The housing's front and right side carry a hot vacuum pump and keep hands off its boiler. Zero is the pump's axis at bench level; x runs right, y back, z up.
- Two M4 rods run front to back at x = ±35.75, z = 112.25. They clamp against the front wall's inside at y = −40.3. At the back, 7 mm bushes lie across y = 80 to 81.2; this part carries the right one.
- Worst rod load on the front wall: 170 N downward.
- A separate back wall joins on the left of x = 28.5. The housing's right face is at x = 46.5.
- A removable panel closes left, top and bottom, from x = −103.5 and between z = 3 and 117.5. Its three front screw tabs need slots of 10.3 × 5.4 mm, centred at (−72.5, 113.5), (−72.5, 6.7) and (19.5, 6.7).
- Cooling air passes a 77 mm circle at z = 148.
- The boiler, z = 40 to 78, needs ventilation; no finger may enter.

Sheet steel suits flat walls at this volume: 1.2 mm DC01, laser cut, bent and powder coated. On a 4 mm rod, 170 N presses the sheet's edge with about 35 MPa.

A full U would have 150 mm legs only 123 mm apart, too deep for the brake to close. So I bend the front, the right side and an 18 mm return at the back, and the back wall is butt-welded to that return. The return holds the right bush in a 7.2 mm hole, set 0.1 mm high so that the bush rests on its lower edge.

The front's top edge has an arc of 39.5 mm radius cut 9 mm deep, clear of the air's circle. Five slots in each wall, 4.8 mm high at 12.7 mm pitch, let air past the boiler and stop a finger. They are 48 mm long in front and 44 mm at the side. The front rod holes are 4.5 mm.

The model, in FreeCAD:

```python
"""Shroud."""

import FreeCAD as App
import Part
from FreeCAD import Vector

M4_CLEAR = 4.5
WASHER_T = 0.8
BUSH_D = 7
BUSH_HOLE = 7.2
BUSH_FLOAT = 1.2
FAN_T = 32
FAN_HOLES = 71.5
FAN_Z = 148
ROD_X = FAN_HOLES / 2
LOWER_Z = FAN_Z - ROD_X
FIN_FRONT = -38
FIN_BACK = 44
FIN_L = FIN_BACK - FIN_FRONT
SLEEVE_L = FIN_L + 0.5
WIRE = 1.5
FAN_BACK = FIN_FRONT + SLEEVE_L + WASHER_T + FAN_T
SHEET, BEND_R = 1.2, 1.5
LEFT, RIGHT, BOTTOM, TOP = -103.5, 46.5, 3, 117.5
FRONT, BACK = FIN_FRONT - WASHER_T - WIRE - SHEET, FAN_BACK + WIRE + BUSH_FLOAT + SHEET
MID_Y = (FRONT + BACK) / 2
RELIEF_R = 39.5
SEAM_X, BUSH_HOLE_Z = 28.5, LOWER_Z + (BUSH_HOLE - BUSH_D) / 2
SLOTS, SLOT_L, SIDE_SLOT_L, SLOT_H, SLOT_PITCH, SLOTS_Z = 5, 48, 44, 4.8, 12.7, 69.3
TAB_T = 5
TENON_W = 10
TAB_PLAY = 0.3
TAB_LEFT, TAB_RIGHT, MORTISE = -72.5, 19.5, (TENON_W + 0.3, TAB_T + 0.4)
TAB_HIGH, TAB_LOW = TOP - SHEET - TAB_PLAY - TAB_T, BOTTOM + SHEET
TABS = [(TAB_LEFT, TAB_HIGH), (TAB_LEFT, TAB_LOW), (TAB_RIGHT, TAB_LOW)]


def rounded_box(width, leg, length, y, r):
    """Box centred on x, with its two upright edges at y rounded."""
    box = Part.makeBox(width, leg, length, Vector(-width / 2, y, 0))
    edges = [e for e in box.Edges
             if e.BoundBox.ZLength > length / 2 and abs(e.CenterOfMass.y - y) < 0.01]
    return box.makeFillet(r, edges)


def channel(placement, width, leg, t, r, length):
    """Sheet bent to a U: its back lies on the placement's x axis, its legs rise along y."""
    outer = rounded_box(width, leg, length, 0, r + t)
    inner = rounded_box(width - 2 * t, leg, length, t, r)
    return outer.cut(inner).transformed(placement.toMatrix())


def wall_cuts():
    """Air relief and the screw tabs' slots, in the front wall."""
    cuts = [Part.makeCylinder(RELIEF_R, -FRONT, Vector(0, 0, FAN_Z), Vector(0, -1, 0))]
    w, h = MORTISE
    for x, z in TABS:
        cuts.append(Part.makeBox(w, -FRONT, h, Vector(x - w / 2, FRONT, z + TAB_T / 2 - h / 2)))
    return cuts


placement = App.Placement(Vector(RIGHT, MID_Y, BOTTOM), App.Rotation(Vector(0, 0, 1), 90))
part = channel(placement, BACK - FRONT, RIGHT - LEFT, SHEET, BEND_R, TOP - BOTTOM)

part = part.cut(Part.makeBox(SEAM_X - LEFT, BACK, TOP - BOTTOM, Vector(LEFT, 0, BOTTOM)))
part = part.cut(Part.makeCylinder(BUSH_HOLE / 2, BACK, Vector(ROD_X, 0, BUSH_HOLE_Z), Vector(0, 1, 0)))

corners = [e for e in part.Edges
           if e.BoundBox.XMax < LEFT + 0.01 and e.BoundBox.ZLength < 0.01]
part = part.makeFillet(BEND_R + SHEET, corners)

cuts = wall_cuts()
for x in (-ROD_X, ROD_X):
    cuts.append(Part.makeCylinder(M4_CLEAR / 2, -FRONT, Vector(x, 0, LOWER_Z), Vector(0, -1, 0)))
for i in range(SLOTS):
    z = SLOTS_Z + (i - (SLOTS - 1) / 2) * SLOT_PITCH - SLOT_H / 2
    cuts.append(Part.makeBox(SLOT_L, -FRONT, SLOT_H, Vector(-SLOT_L / 2, FRONT, z)))
    cuts.append(Part.makeBox(RIGHT, SIDE_SLOT_L, SLOT_H, Vector(0, MID_Y - SIDE_SLOT_L / 2, z)))
for c in cuts:
    part = part.cut(c)

result = part.removeSplitter()
Part.show(result)
```
